- Hollow shaft that joins a robot's hand to its roll drive, houses the claw drive and guides the claw's slider. 60 a year.
- Datum: the roll drive's front face, z forward.
- Roll drive: 14 mm spigot; four M3 screws on a 37 circle, reaching 3.4 past the face; an open bay, 13 wide, from x = -9 outward, for the claw drive's plug.
- Claw drive: 36 across, 36 long, three M3 threads on a 26 circle in its back.
- Slider: 40.97 across, greased, round the claw drive.
- Bearing: 45 x 55 x 6, front face at z = 35, fitted from behind. The surrounding bore is 53.
- Hand: its back plate has a 56 mm recess, floor at z = 42, and four M3 screws on a 49 circle.
- Loads: 1,000 N along the axis, 4.5 N m twist, about 3 N m bending.

The slider and the bearing settle the wall: a 41 mm bore inside a 45 mm seat leaves 2.0 mm, and 1.7 mm behind the seat, where the outside drops to 44.4 so that the bearing slides on freely. At 1,000 N the thin part sees 1,000 / 228 mm² = 4.4 MPa, so strength is no problem there.

The threads are the critical point. The rear screws engage only 3.4 mm, which is why I use 7075.

The spindle is turned from bar with the bearing seat, then hollowed from the front. The bore is ground, because the slider runs in it with 0.03 of play. A floor 4 thick carries the claw drive in a 1 mm recess, with countersunk screws from behind. An 11.5 x 10 window there passes the plug's lead to the bay. The front flange, 55.9 across, takes the hand's screws.

The model, in FreeCAD:

```python
"""Roll spindle. z runs forward from the wrist's axis, so the datum, the roll drive's front face, is at z = 110."""

from math import cos, radians, sin

import FreeCAD as App
import Part
from FreeCAD import Vector

WRIST_L = 184
SPIGOT = 0.08
CLOSE = 0.02  # on the diameter, between the claw drive and its recess, which is fine-bored to H6
TIGHT = 0.01
LEAD_IN = 0.5
ROLL_BEARING, ROLL_FRONT = (45, 55, 6), 145  # 6709
BULKHEAD = 61
BULKHEAD_T = 4
MODULE_L = 45
BAY_WINDOW = (-14.25, 11.5, 10)
TIE_PCD = 37
ACTUATOR_D = 36
ACTUATOR_PCD = 26
SPINDLE_BORE, SPINDLE_WALL, MOTOR_RECESS, SPINDLE_FLANGE, SPINDLE_PCD, SPINDLE_HOLE = 41, 4, 1, 56, 49, 14
PALM_T = 29
PALM_COVER_T = 4
CLEAR = {2: 2.4, 2.5: 2.9, 3: 3.4, 4: 4.5, 5: 5.5, 6: 6.6, 8: 9}
SUNK = 2.24  # ISO 10642 head, in diameters


def polar(r, angle):
    return r * cos(radians(angle)), r * sin(radians(angle))


def circle_of(d, count, first=0):
    return [polar(d / 2, first + 360 * k / count) for k in range(count)]


PALM_BACK = -PALM_T - PALM_COVER_T
SPINDLE_END = WRIST_L + PALM_BACK + 1


def half_section(profile):
    """Half of a turned piece, from corners (diameter, z). A third number chamfers that corner."""
    corners = [Vector(p[0] / 2, 0, p[1]) for p in profile]
    points = []
    for i, p in enumerate(profile):
        corner = corners[i]
        if len(p) == 3:
            for neighbour in (corners[i - 1], corners[(i + 1) % len(corners)]):
                points.append(corner + (neighbour - corner).normalize() * p[2])
        else:
            points.append(corner)
    return Part.Face(Part.makePolygon(points + points[:1]))


def turned(profile):
    return half_section(profile).revolve(Vector(0, 0, 0), Vector(0, 0, 1), 360)


def drill(d, depth):
    """Through holes go down from z = 0, and clear 1 at both ends."""
    return Part.makeCylinder(d / 2, depth + 2, Vector(0, 0, -depth - 1))


def countersink(d, depth):
    return turned([(0, 1), (SUNK * d + 2, 1), (CLEAR[d], -(SUNK * d - CLEAR[d]) / 2), (CLEAR[d], -depth - 1), (0, -depth - 1)])


def level(tool, z, points, down=False):
    """The tool at places on the face at z; down, if that face looks down."""
    turn = App.Rotation(Vector(1, 0, 0), 180 if down else 0)
    return [tool.transformed(App.Placement(Vector(x, y, z), turn).toMatrix()) for x, y in points]


TIE_HOLES = circle_of(TIE_PCD, 4, 45)
ACTUATOR_HOLES = circle_of(ACTUATOR_PCD, 3)
SPINDLE_HOLES = circle_of(SPINDLE_PCD, 4, 45)
BULKHEAD_TOP = BULKHEAD + BULKHEAD_T
ROLL_REAR = BULKHEAD_TOP + MODULE_L
SPINDLE_FLOOR = ROLL_REAR + SPINDLE_WALL


def roll_spindle_profile():
    seat, shoulder, ledge, recess = ROLL_BEARING[0] + TIGHT, ROLL_BEARING[0] + 3, SPINDLE_FLOOR + MOTOR_RECESS, ACTUATOR_D + CLOSE
    body, bore, rear = ROLL_BEARING[0] - 0.6, SPINDLE_BORE, ROLL_FRONT - ROLL_BEARING[2] - 1
    return [(bore, SPINDLE_END, LEAD_IN), (SPINDLE_FLANGE - SPIGOT, SPINDLE_END, 0.3), (SPINDLE_FLANGE - SPIGOT, ROLL_FRONT + 1, 0.3), (shoulder, ROLL_FRONT + 1),
            (shoulder, ROLL_FRONT), (seat, ROLL_FRONT), (seat, rear + 0.5), (body, rear), (body, ROLL_REAR, LEAD_IN), (SPINDLE_HOLE, ROLL_REAR), (SPINDLE_HOLE, SPINDLE_FLOOR),
            (recess, SPINDLE_FLOOR), (recess, ledge, 0.3), (bore, ledge)]


def bay_window():
    x, length, width = BAY_WINDOW
    height = SPINDLE_WALL + MOTOR_RECESS + 2
    window = Part.makeBox(length, width, height, Vector(x - length / 2, -width / 2, ROLL_REAR - 1))
    upright = [e for e in window.Edges if e.BoundBox.ZLength > height / 2]
    return window.makeFillet(3.2, upright)


def make_roll_spindle():
    """The roll drive is bolted to its back. The claw's motor stands on its floor, with its plug through the window there, and the guide sleeve runs in its bore."""
    spindle = turned(roll_spindle_profile())
    tools = level(drill(3, SPINDLE_END - ROLL_FRONT), SPINDLE_END, SPINDLE_HOLES)  # M3
    tools += level(drill(3, SPINDLE_WALL + MOTOR_RECESS), ROLL_REAR, TIE_HOLES, down=True)  # M3
    tools += level(countersink(3, SPINDLE_WALL), ROLL_REAR, ACTUATOR_HOLES, down=True)
    tools.append(bay_window())
    for tool in tools:
        spindle = spindle.cut(tool)
    return spindle.removeSplitter()


result = make_roll_spindle()
Part.show(result)
```
